An underwater vehicle's camera and ring lamp tilt together about an axle. Two equal brackets, back to back, one turned upside down, hold them; design one. Datums are the tilt axis and the plane where the brackets meet.

At the axis they fit over a hub spigot of 25.95 mm and bolt to its 42 mm flange with three M2.5 screws on a 34 mm circle. The lens stack is 28.2 mm deep from its mounting face and 22.4 mm across at its front, and must stay inside a radius of 100.

The camera has M2 holes on a 28 × 28 mm square. The lamp has M3 legs, 26 mm apart across the plane and 47 mm along it, and sheds 6 W into the pair. A lead runs back from the camera to the hub.

Side plates stand 22.5 mm from the plane. A gear beside it reaches out to a radius of 64. Still, dry air; 800 a year.

Heat and a right-angled mounting face both suit sheet metal. I cut the arm from 1.5 mm 5052 aluminium, bend one flange and anodise it black, which helps it radiate.

The flange's face lies 71 mm from the axis. Its back then clears the gear at 64 by 5.5 mm, room for nuts and screw ends, and the lens stack ends at 99.2, so its rim sweeps a radius of 99.8. The flange is 18 mm deep, inside the 22.5 to the side plate, and 56 long, so it takes half of the camera's and half of the lamp's holes. A 7 mm hole in it and a 9 mm eye near the hub pass the lead.

Each arm takes 3 W. A bare strip would run hot, so I add a half disc of 58 mm radius on one side of the axis; on the pair one wing points up and one down. Each arm then has about 125 cm² of open face. At 10 W/m²K that means about 24 K over the air.

The model, in build123d:

```python
"""Camera arm. Two of these, back to back, carry camera and lamp. Their wings, one up and one down, are the lamp's heat sink."""

import math
from build123d import *

CAMERA_SPIGOT = 26
CAMERA_FLANGE = 42
CAMERA_PCD = 34
ARM_T, ARM_REACH, ARM_HEAD, ARM_FLANGE, ARM_WING_R, ARM_EYE, ARM_LEAD_HOLE = 1.5, 71, 56, 18, 58, (-28, 9), (7, 11)
CAMERA_HOLES = 28
LAMP_HOLES = (26, 47)


def sin(degrees):
    return math.sin(math.radians(degrees))


def cos(degrees):
    return math.cos(math.radians(degrees))


def on_circle(diameter, count, first=0):
    return [(diameter / 2 * cos(first + 360 * k / count), diameter / 2 * sin(first + 360 * k / count)) for k in range(count)]


def frame(origin, z_dir, x_dir=None):
    return Plane(origin=origin, z_dir=z_dir, x_dir=x_dir).location


def folded(t, start, legs):
    """Section of a bent sheet whose underside begins at start, heading +X: straights, and (angle, inner radius) bends, up if positive."""
    with BuildSketch() as section:
        with BuildLine():
            for side in (0, t):
                at, heading = Vector(start[0], start[1] + side), Vector(1, 0)
                for leg in legs:
                    edge = JernArc(at, heading, leg[1] + (t - side if leg[0] > 0 else side), leg[0]) if isinstance(leg, tuple) else Line(at, at + heading * leg)
                    at, heading = edge @ 1, edge % 1
                if not side:
                    under = at
            Line(under, at)
            Line(start, (start[0], start[1] + t))
        make_face()
    return section.sketch


CAMERA_SCREWS = on_circle(CAMERA_PCD, 3)
ARM_BEND = ARM_REACH - 2 * ARM_T  # where the flange's bend begins
ARM_HOLES = [(d, wide / 2, side * high / 2) for d, wide, high in ((2.4, CAMERA_HOLES, CAMERA_HOLES), (3.4, *LAMP_HOLES)) for side in (-1, 1)] + [(*ARM_LEAD_HOLE, 0)]  # in the flange


def arm_outline():
    with BuildSketch() as outline:
        Circle(ARM_WING_R)
        Rectangle(3 * ARM_WING_R, ARM_WING_R + 1, align=(Align.CENTER, Align.MAX), mode=Mode.SUBTRACT)
        Circle(CAMERA_FLANGE / 2)
        Polygon((0, 0), (-30, ARM_HEAD / 2), (-ARM_BEND, ARM_HEAD / 2), (-ARM_BEND, -ARM_HEAD / 2), (10 - ARM_BEND, -ARM_HEAD / 2), (-10, -CAMERA_PCD / 2), align=None)
        fillet([v for v in outline.vertices() if v.X > 1 - ARM_BEND and abs(v.Y) > 1 or v.X > 1], 4)
        Circle(CAMERA_SPIGOT / 2 + 0.1, mode=Mode.SUBTRACT)
        with Locations(*CAMERA_SCREWS):
            Circle(1.4, mode=Mode.SUBTRACT)
        with Locations((ARM_EYE[0], 0)):
            Circle(ARM_EYE[1] / 2, mode=Mode.SUBTRACT)
    return outline.sketch


with BuildPart() as arm:
    extrude(arm_outline(), amount=ARM_T)
    extrude(Plane((-ARM_BEND, 0, 0), x_dir=(-1, 0, 0), z_dir=(0, 1, 0)) * folded(ARM_T, (0, 0), [(90, ARM_T), ARM_FLANGE - 2 * ARM_T]), amount=ARM_HEAD / 2, both=True)
    for d, z, y in ARM_HOLES:
        with Locations(frame((-ARM_REACH, y, z), (1, 0, 0))):
            Cylinder(d / 2, 3 * ARM_T, mode=Mode.SUBTRACT)

result = arm.part
```
